This lid keeps samples in a spinning rotor at one atmosphere while the chamber round it is evacuated. Heights are from the rotor's flat sealing face.

- Sealing face: clear of tube openings from Ø77.5 to its edge at Ø87. Below the edge the flank widens at 24° to the axis.
- Inside Ø61 the rotor dips at 20° to a floor at -4.
- Centre post: plain Ø24.45 up to +3.7, with a 2 mm blend at the floor. M24 thread runs from +5.7 to +12 and must stay free.
- A nut presses from above with a Ø40.5 face; its seal ring runs on Ø32 to Ø35. It cannot pass the plain part of the post.
- Rim seal: O-ring 78 x 1.5.
- 80,000 rpm; 1 bar from inside.
- Play on the post: at most 0.06 mm on diameter.
- Wiped with ethanol. Yearly need: 300.

A plain disc of Ø92.5 in aluminium sees 356 MPa at its bore at this speed, so I choose 7075-T6, with 460 MPa yield. It is turned from rolled plate so that the hoop stress lies in the plane of rolling, then anodised and balanced. A boss 3.5 mm deep thickens the bore where stress peaks.

The boss follows the dip with 0.3 mm of vertical clearance, and the underside is relieved 0.3 mm over the tube openings. Clamping force therefore reaches only the rim. There the O-ring sits in a groove 2 wide and 1.15 deep, stretched over its Ø80 inner wall and squeezed 22%.

The plate is 4 mm thick, which lifts the nut 0.3 mm clear of the post's plain part. The bore is Ø24.5, for 0.05 mm of play less the coat. A 1.5 mm chamfer below leads it on and clears the post's blend. A 1.2 mm lip hangs outside the edge, about 0.2 mm clear.

CAD program (build123d, mm):

```python
"""Cover."""

from math import radians, tan
from build123d import *

EDGE = 0.4
DISH_D = 61
DISH_ANGLE = 20
COVER_D, COVER_T, COVER_EDGE, COVER_BORE, LIP_H = 92.5, 4, 1, 24.5, 1.2
LIP_BORE, RECESS_BLEND = 88.5, 1
BOSS_H, BOSS_LEAD = 3.5, 1.5  # the boss hangs in the dish and strengthens the bore
CLEAR_D, CLEAR_H, CLEAR_ANGLE = 77.5, 0.3, 25  # cone and underside are clear of the body, so that the nut clamps the rim on the land
CORD = 1.5
GROOVE_W = 2
COVER_GROOVE_D = 80
GROOVE_DEPTH = 1.15


def slope(angle):
    return tan(radians(angle))


def face_groove(d):
    """An O-ring's groove in the face z = 0, from the inside outward."""
    return [(d / 2, 0), (d / 2, GROOVE_DEPTH, CORD / 2), (d / 2 + GROOVE_W, GROOVE_DEPTH, CORD / 2), (d / 2 + GROOVE_W, 0)]


def on_dish(depth):
    return DISH_D / 2 - depth / slope(DISH_ANGLE), -depth


COVER_HOLE = [(COVER_BORE / 2 + EDGE, COVER_T), (COVER_BORE / 2, COVER_T - EDGE),
              (COVER_BORE / 2, BOSS_LEAD - BOSS_H), (COVER_BORE / 2 + BOSS_LEAD, -BOSS_H)]
COVER_CONE = [(on_dish(depth + CLEAR_H)[0], -depth) for depth in (BOSS_H, LIP_H)]
CLEARANCE = [(COVER_CONE[1][0] + (LIP_H + CLEAR_H) / slope(CLEAR_ANGLE), CLEAR_H, RECESS_BLEND), (CLEAR_D / 2 - 2 * CLEAR_H, CLEAR_H), (CLEAR_D / 2, 0)]
LIP = [(LIP_BORE / 2, 0, RECESS_BLEND), (LIP_BORE / 2, -LIP_H)]
COVER_RIM = [(COVER_D / 2, -LIP_H, EDGE), (COVER_D / 2, COVER_T, COVER_EDGE)]


def section(outline):
    """Sketches a turned outline in the xz plane and blends its corners."""
    with BuildSketch(Plane.XZ, mode=Mode.PRIVATE) as sketch:
        Polygon(*[corner[:2] for corner in outline], align=None)
        for r, z, blend in (corner for corner in outline if len(corner) == 3):
            fillet(sketch.vertices().sort_by_distance((r, z))[0], blend)
    return sketch.sketch


with BuildPart() as cover:
    revolve(section([*COVER_HOLE, *COVER_CONE, *CLEARANCE, *face_groove(COVER_GROOVE_D), *LIP, *COVER_RIM]))

result = cover.part
```
